At its idle end the brush roller of a robot vacuum turns on a fixed steel pin, 5 mm thick and 12 long. I need the carrier for that pin, which comes out downward together with the roller when someone clears hair.

Datum is the roller's axis where it meets the inner face of the hood's end wall. The wall is 2 mm thick, leans 0.6° toward the roller as it rises, and has a notch open at the bottom: 13.6 wide at its mouth, 13 below the axis, narrowing to 13.2 at its top, 6.7 above. A guard closes the mouth from below. The roller's end face, with a bush 5 deep, turns 4.86 mm inboard of the datum. The pin must fill that bush. Allow 20 N across the pin, at about 1,050 rpm, in dust and hair. One per robot, 100,000 a year.

The notch decides the shape: a wedge-sided block, 13.4 wide at the foot and 13.0 at the top. It slides up with about 0.1 of play per side and needs no fastener, because the guard shuts it in. The block ends nearly flush with the outside of the wall.

Behind it a flange 18 wide and 22 high, 1.65 thick, overlaps the notch by more than 2 mm at the sides and top. It keeps the carrier from being pulled out through the wall and steadies it against tilting.

A 10 mm boss extends toward the roller and stops 0.3 short of its face. Boss, flange and block together hold 6.5 mm of the pin, and the other 5.5 mm reaches through the bush. The bore is 4.96 for a press fit; its lead-in takes 0.35, which leaves 6.15 mm of seat. The 20 N act in the bush, 6.2 mm from the seat's middle, so to the mean pressure of 20/(5 × 6.15) = 0.65 MPa comes 6 × 124/(5 × 6.15²) = 3.9 at the seat's ends: 4.6 MPa, which acetal bears. Acetal, because the roller may rub on the boss; injection moulded, parted at the flange.

CAD program (FreeCAD, mm):

```python
"""Bearing cap. Carries the roller's idle pin, and slides up into the notch of the hood's end wall.
Its z is the roller's axis and points out through the wall; its y points up. The origin lies 0.06 inboard of the wall's
inner face at the axis, and 0.2 inboard of it at the wall's foot, since the wall leans."""

import math
import FreeCAD as App
import Part
from FreeCAD import Vector

DRAFT = 0.6
THIN = 2
BUSH_BOSS = 13
ROLLER_Z = 20
ROLLER_L = 150
HOOD_X = 82
HOOD_Z = 7


def bore(d, mouth, end, lead=0.35):
    """Holes with a lead-in at the mouth; a seat that grips is straight."""
    way = math.copysign(1, end - mouth)
    points = [(0, mouth), (d / 2 + lead, mouth), (d / 2, mouth + way * lead), (d / 2, end), (0, end)]
    profile = Part.makePolygon([Vector(0, r, z) for r, z in points + points[:1]])
    return Part.Face(profile).revolve(Vector(0, 0, 0), Vector(0, 0, 1), 360)


half, foot = BUSH_BOSS / 2, HOOD_Z - ROLLER_Z
inner = ROLLER_L / 2 - (HOOD_X - THIN - 0.2) + 0.3

flange = Part.makeBox(2 * half + 5, half + 2.5 - foot, 2 - 0.35, Vector(-half - 2.5, foot, -2))
flange = flange.makeFillet(1, [e for e in flange.Edges if e.BoundBox.ZLength > 1])

points = [(-half - 0.2, foot), (half + 0.2, foot), (half, half + 0.1), (-half, half + 0.1)]
outline = Part.makePolygon([Vector(x, y, -0.35) for x, y in points + points[:1]])
plug = Part.Face(outline).extrude(Vector(0, 0, THIN + 0.35))

height = -2 - inner
boss = Part.makeCone(5, 5 - height * math.tan(math.radians(DRAFT)), height, Vector(0, 0, -2), Vector(0, 0, -1))

cap = flange.fuse(plug).fuse(boss).removeSplitter()
cap = cap.cut(bore(4.96, inner, THIN))

result = cap
Part.show(result)
```
